We need the pivot for a small switch lever in the rim of a fishing reel's plastic side plate, one per reel, 20,000 a year.

Measure z outward from the face of the metal ring on which the lever slides. The lever is 2.5 mm thick, from z 0. Its hole is 3.65 mm, countersunk at 90° to 5.6 mm on the ring's side. Nothing may touch the ring there, or the lever will bind. The plate's boss begins at z 2.6 and its outer surface is at about z 8.9; a 2.47 mm hole runs right through.

The lever must swing freely and not rattle. A hard thumb push against its stop loads the pivot sideways with about 120 N. Both ends see salt water, and the far end shows on the outside of the reel.

The ring leaves no height for an ordinary head, so the head is a cone that sinks into the lever's countersink. It is 5 mm across and starts at z 0.05, just clear of the ring.

A 3.5 mm shoulder carries the lever with 0.15 mm of play. It ends at z 2.6, where it seats on the plate's boss. That stop sets the lever's 0.1 mm of end play, however hard the pin is pressed in.

Beyond it, a 2.5 mm shank, knurled to grip the plastic, presses into the 2.47 mm hole. It runs to z 9, practically level with the outer surface, so the whole boss holds it. The end is chamfered to find the hole.

The 120 N acts about 0.85 mm from the shoulder and bends the shank with 102 / 1.53 = 67 MPa, little for 304 stainless. That steel needs no plating at the visible end. Every diameter steps down from the head, so the pin can be cold headed in two blows.

The model, in CadQuery:

```python
"""Long pin. Knurled where it sits in the head plate; the knurl is left plain."""

import cadquery as cq

PIN_D = 2.5
PIVOT_D = 3.5
PLAY = 0.1
RIM_T = 2.5
LONG_PIN_L = 9


def turned(*points):
    """A solid of revolution about Z."""
    return cq.Workplane("XZ").polyline(points).close().revolve(360, (0, 0), (0, 1))


def pivot_pin(head, shoulder, length):
    """A pin's profile: its shoulder seats on the plate's boss, and so sets the end play."""
    return [*head, (PIVOT_D / 2, shoulder), (PIN_D / 2, shoulder), (PIN_D / 2, length - 0.3), (PIN_D / 2 - 0.25, length), (0, length)]


SUNK_HEAD = [(0, 0.05), (2.5, 0.05), (2.5, 0.25), (PIVOT_D / 2, 1)]
LONG_PIN = pivot_pin(SUNK_HEAD, RIM_T + PLAY, LONG_PIN_L)

result = turned(*LONG_PIN)
```
